- Lifts one corner of a quadcopter. It turns anticlockwise, seen from above.
- Thrust wanted: 17 N, with at most 0.19 N m at 31,300 rpm.
- Datum: the motor's axis and its flat seat, 11 mm across.
- Shaft: 5 mm, standing 15.2 mm above the seat, with an M5 thread from 4 mm up. A lock nut with an 11 mm flange, 6.6 mm high, clamps the propeller and must be fully on the thread.
- The next propeller, of the same size, turns 139 mm away. The frame comes within 71 mm of the axis.
- Pupils hit branches and ground with it, and fit new ones on the field.
- 800 a year on new craft, and spares besides.

Three blades, 129 mm across, leave 10 mm to the next propeller. The pitch is about 100 mm.

Polycarbonate bends in a strike where stiffer plastics snap. With 800 a year and spares, a mould is justified, and it repeats the blade's section. The plastic enters through the hub's centre, which is then drilled to 5.05 mm.

The outer blade is about 1 mm thick, more than the air would ask for, so that the mould fills to the tip. The trailing edge still thins to 0.3 mm.

Toward the hub the blade thickens to over 5 mm and curves round it, since pull and bending are greatest there. I estimate about 30 MPa at full speed, to be proved in a spin test.

The hub is 7 mm high, so the nut ends 1.6 mm below the shaft's tip. Three small pockets between the blades thin it a little, but it still cools last: its middle is solid until it is drilled, and the blades leave it 5 mm thick, against 1 mm further out. The mould must hold pressure through the gate until the hub has set, or voids form where the pull is greatest.

The part in build123d (millimetres):

```python
"""Propeller CCW."""

import math
from build123d import *

LEAD_IN = 0.3
HUB_D, HUB_H, HUB_BORE, HUB_DRAFT, BLADES = 13.2, 7, 5.05, 0.08, 3  # for an M5 propeller shaft
HUB_POCKET_D, HUB_POCKET_AT, HUB_POCKET_DEEP = 1.8, 4.5, 5  # one between each two blades
BLADE_ROWS = [(5.6, 4.8, 4.6, -4.8, 2.2, 5.4, 0, 3.6), (6.6, 4.7, 4.7, -4.7, 2.1, 5.1, 0, 3.3), (7.2, 4.2, 4.9, -4.2, 1.9, 4.2, 0.1, 2.3), (8.5, 4, 5.2, -4.1, 1.6, 3.7, 0.2, 1.8),
              (10.5, 4.3, 5.7, -4.5, 1.2, 3.3, 0.3, 1.4), (13.5, 5, 6.5, -5.3, 0.9, 2.7, 0.5, 1.2), (19, 6.5, 7.4, -6.5, 0.5, 2, 0.7, 1.1), (27, 7.3, 7.7, -7, 0.6, 1.6, 0.7, 1.05),
              (36, 7.1, 7.2, -6.7, 1.5, 1.3, 0.6, 1), (46, 6.2, 6.5, -5.9, 2.4, 1.2, 0.5, 0.95), (54, 5.2, 5.9, -5, 3, 1.1, 0.4, 0.95), (59, 4.2, 5.4, -4.4, 3.2, 1.05, 0.3, 0.95),
              (62, 3.3, 5.1, -4.1, 3.4, 1, 0.2, 0.95), (63.6, 1.8, 4.7, -3.8, 3.5, 1, 0.1, 0.95), (64.4, -0.6, 4.2, -3.3, 3.6, 0.95, 0.1, 0.95)]
AEROFOIL = [(0, 0, 0), (0.006, 0.45, 0.1), (0.025, 0.8, 0.25), (0.08, 1, 0.55), (0.3, 1, 1), (0.55, 1, 0.8), (0.75, 1, 0.4), (0.92, 1, 0), (1, 0.32, 0)]
BLADE_BUTT, BLEND_L = 3, 6  # the blade starts inside the hub, and flares into it over this length
LOW = (Align.CENTER, Align.CENTER, Align.MIN)
HIGH = (Align.CENTER, Align.CENTER, Align.MAX)


def blade_point(row, back, of_wall=0, of_rest=0):
    """A point of a cambered aerofoil, this share of its chord behind the nose; with no shares of thickness, on its mean line."""
    r, lead, lead_z, trail, trail_z, thick, camber, wall = row
    y = lead + (trail - lead) * back
    mean = lead_z + (trail_z - lead_z) * back + 4 * camber * back * (1 - back)
    # Near the root the sections curve round the hub.
    bow = y * y / HUB_D * math.exp(-((r - HUB_D / 2) / BLEND_L) ** 2) * (r > BLADE_BUTT)
    return Vector(r - bow, y, mean + (of_wall * wall + of_rest * (thick - wall)) / 2)


def blade_rows():
    """The rows with their corners eased, so that the blade runs smoothly from its butt to its tip."""
    between = [tuple(u + (v - u) * t for u, v in zip(a, b)) for a, b in zip(BLADE_ROWS, BLADE_ROWS[1:]) for t in (0.25, 0.75)]
    return [(BLADE_BUTT, *BLADE_ROWS[0][1:]), BLADE_ROWS[0], *between[1:-1], BLADE_ROWS[-1]]


def make_blade():
    round_nose = [(back, -of_wall, -of_rest) for back, of_wall, of_rest in AEROFOIL[:0:-1]] + AEROFOIL
    steps = [math.copysign(math.sqrt(back), of_wall) for back, of_wall, _ in round_nose]
    sections = []
    for row in blade_rows():
        points = [blade_point(row, *station) for station in round_nose]
        sections.append(Wire([Edge.make_spline(points[1:-1], parameters=steps[1:-1]), *Wire.make_polygon(points[-2:] + points[:2], close=False).edges()]))
    return Solid.make_loft(sections)


blade = make_blade()
with BuildPart() as pocket:
    Cone(HUB_POCKET_D / 2 - 0.1, HUB_POCKET_D / 2, HUB_POCKET_DEEP, align=HIGH)
    fillet(pocket.edges().group_by(Axis.Z)[0], HUB_POCKET_D / 3)
with BuildPart() as propeller:
    Cone(HUB_D / 2, HUB_D / 2 - HUB_DRAFT, HUB_H, align=LOW, rotation=(0, 0, 180 / BLADES))
    with PolarLocations(0, BLADES):
        add(blade)
    Cylinder(HUB_BORE / 2, HUB_H, align=LOW, mode=Mode.SUBTRACT)
    Cone(HUB_BORE / 2 + LEAD_IN, HUB_BORE / 2 - LEAD_IN, 2 * LEAD_IN, align=LOW, mode=Mode.SUBTRACT)
    with Locations((0, 0, HUB_H)), PolarLocations(HUB_POCKET_AT, BLADES, 180 / BLADES):
        add(pocket.part, mode=Mode.SUBTRACT)

result = propeller.part
```
